Design the swinging lower jaw of a locking C-clamp, 100,000 a year. It turns on a 5 mm rivet at the origin, between steel cheeks 5.8 mm apart. With the clamp shut, x rearward and y up, a handle with the same inside width drives it through a 5 mm rivet at (-3.2, -25.7) with 2,860 N. Its pad turns on a 5 mm rivet at (-63.1, -18.1), faces up at 10° and takes 1,000 N. The pad's ears are 5.8 mm apart and its shoe lies 9.2 mm from the rivet. It must tilt 21° inward, and stop soon after 15° outward.

A return spring of 0.6 mm wire pulls rearward at (-2.6, -13.5); its hook is 3.3 mm wide inside. The fixed jaw lies above a line from (-15, -6.2) to (-8, -3.6), and beyond 7 mm from the pivot. Work with a 15 mm lip must clear the arm. The pivot reaction is 3,200 N.

Three pivots and a C-shaped arm in one plane suit a flat drop forging. At 5.5 mm thick it has 0.15 mm of play a side between the cheeks. Forging alone does not hold that, so the faces are coined cold to 5.5 ±0.1 mm before hardening. The highest bending is at the inner bend: 41 N·m on a section about 15 mm deep gives 200 MPa as a straight beam; the tight 8 mm inside radius raises that to about 300 MPa, a quarter of the hardened steel's yield. It is 42CrMo4 hardened to 44 HRC, then nickel plated and baked.

The boss round the main pivot is kept to about 6 mm radius, so that it turns clear of the fixed jaw. Both main holes are 5.15 mm, drilled after forging.

The spring's hook cannot span 5.5 mm. Recesses in both faces thin the plate to 2.6 mm there, round a 3.5 mm hole.

The tip has a 9.15 mm radius about the pad's rivet and a loose 5.4 mm hole, so it bears on the shoe and not on the rivet. Its flanks slope 15° on the outside and 25° on the inside, and they stop the tilt.

CAD program (FreeCAD, mm):

```python
"""Moving jaw."""

from math import cos, degrees, radians, sin, tan
import FreeCAD as App
import Part
from FreeCAD import Vector

PIVOT_A = (0, 0)  # moving jaw in the fixed handle
PIVOT_B = (-3.2, -25.7)  # moving handle on the moving jaw
JAW_T = 5.5
SHEET_T = 1.5
HOLE_D = 5.15
TIP_HOLE_D = 5.4  # a pad floats on its rivet, so that the jaw's tip presses on the shoe itself and spares the folds
PAD_CENTRE, PAD_TILT, PAD_GAP = (-65, -7.5), 10, 0.08
PAD_RISE = 10.7
LOWER_PAD = (App.Placement(Vector(*PAD_CENTRE, 0), App.Rotation(Vector(0, 0, 1), PAD_TILT + 180))
             * App.Placement(Vector(0, PAD_RISE + PAD_GAP / 2, 0), App.Rotation()))
LOWER_PIVOT = (LOWER_PAD.Base.x, LOWER_PAD.Base.y)
DRAFT, JAW_EDGE_R = 5, 1
TIP_R, TIP_W, FLANK_OUT, FLANK_IN = PAD_RISE - SHEET_T - 0.05, 14, 15, 25


def tip(pad, *flanks):
    """The corners of a jaw's tip, from the slopes of its flanks."""
    left, right = (radians(slope) for slope in flanks)
    lean, crown = (right - left) / 2, TIP_R / cos((left + right) / 2)
    corners = [(-TIP_W / 2, TIP_W / 2 * tan(left) - TIP_R / cos(left), 1.5), (crown * sin(lean), -crown * cos(lean), TIP_R),
               (TIP_W / 2, TIP_W / 2 * tan(right) - TIP_R / cos(right), 1.5)]
    return [(*tuple(pad.multVec(Vector(x, y, 0)))[:2], r) for x, y, r in corners]


LOWER_TIP = tip(LOWER_PAD, FLANK_IN, FLANK_OUT)
MOVING_JAW = [
    (-20.4, -15.4, 25), (-22.5, -32.4, 8), (-60.8, -36, 10.5), (-56.2, -17.3, 12), *LOWER_TIP, (-61, -47.3, 11.5), (-37.5, -48.3, 100),
    (-13, -42.5, 13.5), (-6.7, -31.5, 5), (3.4, -29.4, 4.7), (-0.8, -19, 3), (1.3, -14, 7), (0, -8.7, 3),
    (8.6, 1.6, 5.5), (-4.5, 10.2, 6), (-7, -4.2, 3), (-13.5, -6.7, 5)]  # boss round pivot A
PATCH_AT, PATCH_R, PATCH_T = (-0.2, -13.4), 4.8, 2.6
SPRING_HOLE, SPRING_HOLE_D = (-2.6, -13.5), 3.5


def outline(corners, z):
    """The edges of a flat shape from its corners (counterclockwise), drawn in by the draft at height z."""
    inset = z * tan(radians(DRAFT))
    points = [Vector(x, y, 0) for x, y, _ in corners]
    arcs = []
    for i, (_, _, r) in enumerate(corners):
        corner = points[i]
        back = (points[i - 1] - corner).normalize()
        ahead = (points[(i + 1) % len(points)] - corner).normalize()
        half = back.getAngle(ahead) / 2
        inward = (back + ahead).normalize()
        centre = corner + inward * (r / sin(half))
        start = corner + back * (r / tan(half))
        middle = centre - inward * r
        end = corner + ahead * (r / tan(half))
        convex = ahead.cross(back).z > 0
        scale = (r - inset if convex else r + inset) / r
        arcs.append([centre + (p - centre) * scale + Vector(0, 0, z) for p in (start, middle, end)])
    edges = []
    for i, (start, middle, end) in enumerate(arcs):
        following = arcs[(i + 1) % len(arcs)][0]
        edges += [Part.Arc(start, middle, end).toShape(), Part.LineSegment(end, following).toShape()]
    return edges


def forging(corners, thickness):
    """A flat forging, with draft both ways from the parting and rounded edges."""
    parting, top = outline(corners, 0), outline(corners, thickness / 2)
    faces = [Part.Face(Part.Wire(parting)), Part.Face(Part.Wire(top))]
    for low, high in zip(parting, top):
        start, end = low.valueAt(low.FirstParameter), low.valueAt(low.LastParameter)
        slope = Part.makeLine(start, high.valueAt(high.FirstParameter))
        if isinstance(low.Curve, Part.Circle):
            sweep = degrees(low.LastParameter - low.FirstParameter)
            faces.append(slope.revolve(low.Curve.Center, low.Curve.Axis, sweep))
        else:
            faces.append(slope.extrude(end - start))
    half = Part.makeSolid(Part.makeShell(faces))
    rim = [edge for edge in half.Edges if edge.CenterOfMass.z > thickness / 2 - 0.01]
    half = half.makeFillet(JAW_EDGE_R, rim)
    return half.fuse(half.mirror(Vector(0, 0, 0), Vector(0, 0, 1)))


def patch():
    """The recesses that thin the moving jaw for the spring's hook."""
    recess = Part.makeCone(PATCH_R, PATCH_R + 0.4, JAW_T - PATCH_T, Vector(*PATCH_AT, PATCH_T / 2))
    return [recess, recess.mirror(Vector(0, 0, 0), Vector(0, 0, 1))]


def hole(at, diameter):
    """A drill right through the jaw."""
    return Part.makeCylinder(diameter / 2, 2 * JAW_T, Vector(*at, -JAW_T))


result = forging(MOVING_JAW, JAW_T)
for tool in [
    *patch(),
    hole(PIVOT_A, HOLE_D), hole(PIVOT_B, HOLE_D),
    hole(LOWER_PIVOT, TIP_HOLE_D),
    hole(SPRING_HOLE, SPRING_HOLE_D),
]:
    result = result.cut(tool)
result = result.removeSplitter()
Part.show(result)
```
